In a tape feeder this slide covers opened component pockets until the nozzle picks. It runs on a 0.6 mm guide roof whose underside touches the tape. Take the front of two 2.8 mm studs as datum; the other is 11 mm behind. Their heads leave 0.65 mm above the roof. The roof's window is open from 4 to 27.5 mm ahead, from 2.95 on the far side to 4.15 on the near side, and to 3.55 from 16.5 mm on. Sprocket teeth stand in it from 18.4 mm ahead, 1.85 to 2.65 to the far side and up to 0.8 above the tape. Pockets centre 1.25 to the near side. A 3 mm round drive tip, 26.8 ahead and 4.35 to 5.85 to the far side, moves 5.5 mm back; its rest position may shift 0.5 either way. A light spring pulls forward from a point 36 ahead and 7.45 to the far side. Cover film must leave upward and back through the slide, at up to 4 N. 3,000 a year.

Only 0.65 mm is free under the stud heads, so I use 0.5 mm hard 301 strip, which stays flat and springy at that thickness. It is laser-cut, joggled over a mandrel and tumbled, since film and components touch it.

Two slots 3 x 8.8 on the 2.8 studs give 6 mm of travel for the tip's 5.5. A notch 4.2 wide takes the 3 mm tip. The extra room lies mostly ahead of the tip, so its rest can shift forward without pushing the slide.

The tongue dips 0.6 through the window, level with the roof's underside, so it lies on the tape; the play under the stud heads lets it lift 0.15. Hard strip would crack in a tight bend, so the joggle is a gentle 20 degrees with 2 mm inside radii. The tongue is 6.9 wide at its root and 4.9 over the pockets, where it passes the sprocket teeth with 0.35 to spare.

The film leaves through a 0.8 slit, open at the near side so that film can be threaded from there. A 1 mm hole takes the spring.

The model, in FreeCAD:

```python
"""Shutter. Slides on the guide's roof; its tongue dips through the window and lies on the opened pockets.
Drawn upside down: x runs forward, y to the near side and z down from the top face. With the slide at rest, the front stud stands at x = -24, y = 10.55."""

import FreeCAD as App
import Part
from FreeCAD import Vector
from math import cos, radians, sin, tan

T = 1.5  # levers and links
GUIDE_T = 0.6
SHUTTER_T = 0.5
HARD_BEND = 4  # inner radius in hard strip, in thicknesses
PLAY = 0.2
FAR = 3
LINK_Z = FAR
LEVER_Z = LINK_Z + T + PLAY
PAWL_Z = LEVER_Z + T + PLAY
TAPE_W = 8
TAPE_EDGE = 1.75
TRACK_DEPTH = 1.2
TRACK_Y = 67
DECK_Y = TRACK_Y + TRACK_DEPTH
SPROCKET_T = 0.8
TRACK_Z = PAWL_Z + T + SPROCKET_T / 2 - TAPE_EDGE + TAPE_W / 2
AXLE = Vector(283, DECK_Y - 19.5, 0)
SWING_TIP = Vector(285.8, 69, 0)
SHUTTER_STUDS, SHUTTER_TRAVEL, SHUTTER_Y = (248, 259), 6, DECK_Y + GUIDE_T + 0.05
FORK_ROOM = 0.6  # ahead of the swing lever's tip, for the foremost pick position
SHUTTER_EYE = Vector(267.5, SHUTTER_Y + SHUTTER_T / 2, 3.1)


def outline(*corners):
    """A polygon; each corner is (x, y) or (x, y, radius)."""
    points, arcs, ends = [Vector(c[0], c[1], 0) for c in corners], [], []
    for k, (p, corner) in enumerate(zip(points, corners)):
        back = (points[k - 1] - p).normalize()
        on = (points[(k + 1) % len(points)] - p).normalize()
        if len(corner) == 3:
            radius, half = corner[2], back.getAngle(on) / 2
            run = radius / tan(half)
            middle = p + (back + on).normalize() * (radius / sin(half) - radius)
            ends.append((p + back * run, p + on * run))
            arcs.append(Part.Arc(ends[-1][0], middle, ends[-1][1]).toShape())
        else:
            ends.append((p, p))
            arcs.append(None)
    edges = []
    for k, arc in enumerate(arcs):
        if arc:
            edges.append(arc)
        edges.append(Part.LineSegment(ends[k][1], ends[(k + 1) % len(ends)][0]).toShape())
    return Part.Face(Part.Wire(edges))


def slot(x, y, length, width):
    """A slot along x, centred on (x, y); length is overall."""
    r = width / 2
    c = length / 2 - r
    a, b = Vector(x - c, y - r, 0), Vector(x + c, y - r, 0)
    d, e = Vector(x + c, y + r, 0), Vector(x - c, y + r, 0)
    return Part.Face(Part.Wire([
        Part.LineSegment(a, b).toShape(),
        Part.Arc(b, Vector(x + c + r, y, 0), d).toShape(),
        Part.LineSegment(d, e).toShape(),
        Part.Arc(e, Vector(x - c - r, y, 0), a).toShape(),
    ]))


def bend(plane, a, b, t, angle, leg=0, inside=1):
    """Bends the sheet that lies on plane at its edge a-b, with an inner radius of inside x t, on to the left of a-b. Gives the bent sheet and the plane at the end of the leg."""
    edge, width = plane * App.Placement(a, App.Rotation(Vector(1, 0, 0), b - a)), (b - a).Length
    centre = Vector(0, 0, (inside + 1) * t if angle > 0 else -inside * t)
    section = Part.Face(Part.makePolygon([
        Vector(0, 0, 0), Vector(width, 0, 0), Vector(width, 0, t), Vector(0, 0, t), Vector(0, 0, 0)]))
    sheet = section.revolve(centre, Vector(1 if angle > 0 else -1, 0, 0), abs(angle))
    turn = App.Placement(Vector(0, 0, 0), App.Rotation(Vector(1, 0, 0), angle), centre)
    if leg:
        sheet = sheet.fuse(Part.makeBox(width, leg, t).transformed(turn.toMatrix()))
    end = edge * turn * App.Placement(Vector(0, leg, 0), App.Rotation())
    return sheet.transformed(edge.toMatrix()), end


fork, gap, eye = SWING_TIP.x - AXLE.x, 1.8, SHUTTER_EYE.x - AXLE.x
root, z0, z1, dip = -13.5, 7.7, 14.6, 20
ramp = (GUIDE_T - (2 * HARD_BEND + 1) * SHUTTER_T * (1 - cos(radians(dip)))) / sin(radians(dip))
up = Vector(0, 0, SHUTTER_T)

# the front tine is 5.4 long: it lies over the drive tip even when the slide is pushed right back, so the hinged guide cannot shut with the tip ahead of the notch
plate = outline((-39, 4.5, 1), (eye - 2, 4.5, 0.5), (eye - 2, 1.8, 1), (eye + 2, 1.8, 1), (eye + 2, 4.5, 0.5), (fork - gap, 4.5, 0.3), (fork - gap, 6.45, 0.2),
                (fork + gap + FORK_ROOM, 6.45, 0.2), (fork + gap + FORK_ROOM, 4.5, 0.3),
                (fork + gap + SHUTTER_TRAVEL, 4.5, 1), (fork + gap + SHUTTER_TRAVEL, 7.6, 1), (-4, 7.6, 1),
                (-6, 7, 1), (root - 1, 7, 0.3), (root - 1, z0, 0.3), (root, z0), (root, z1), (-39, z1, 1)).extrude(up)
plate = plate.cut(Part.makeCylinder(0.5, SHUTTER_T, Vector(eye, SHUTTER_EYE.z, 0)))
for x in SHUTTER_STUDS:
    plate = plate.cut(slot(x - AXLE.x + SHUTTER_TRAVEL / 2, TRACK_Z, SHUTTER_TRAVEL + 2.8, 3).extrude(up))

down_bend, tongue = bend(App.Placement(), Vector(root, z1, 0), Vector(root, z0, 0), SHUTTER_T, dip, ramp, inside=HARD_BEND)
flat_bend, tongue = bend(tongue, Vector(0, 0, 0), Vector(z1 - z0, 0, 0), SHUTTER_T, -dip, inside=HARD_BEND)
slit = (0.65, 2.8, 0.5), (5.7, 2.8, 0.3), (5.7, 2, 0.3), (0, 2, 0.3)  # the film peels back through it
tip = outline((0, 0), (z1 - z0, 0), (z1 - z0, 4.5, 0.5), (5.55, 5.5, 0.5), (5.55, 14, 0.5), (0.65, 14, 0.5), *slit).extrude(up)
tip = tip.transformed(tongue.toMatrix())

result = plate.fuse(down_bend).fuse(flat_bend).fuse(tip).removeSplitter()
Part.show(result)
```
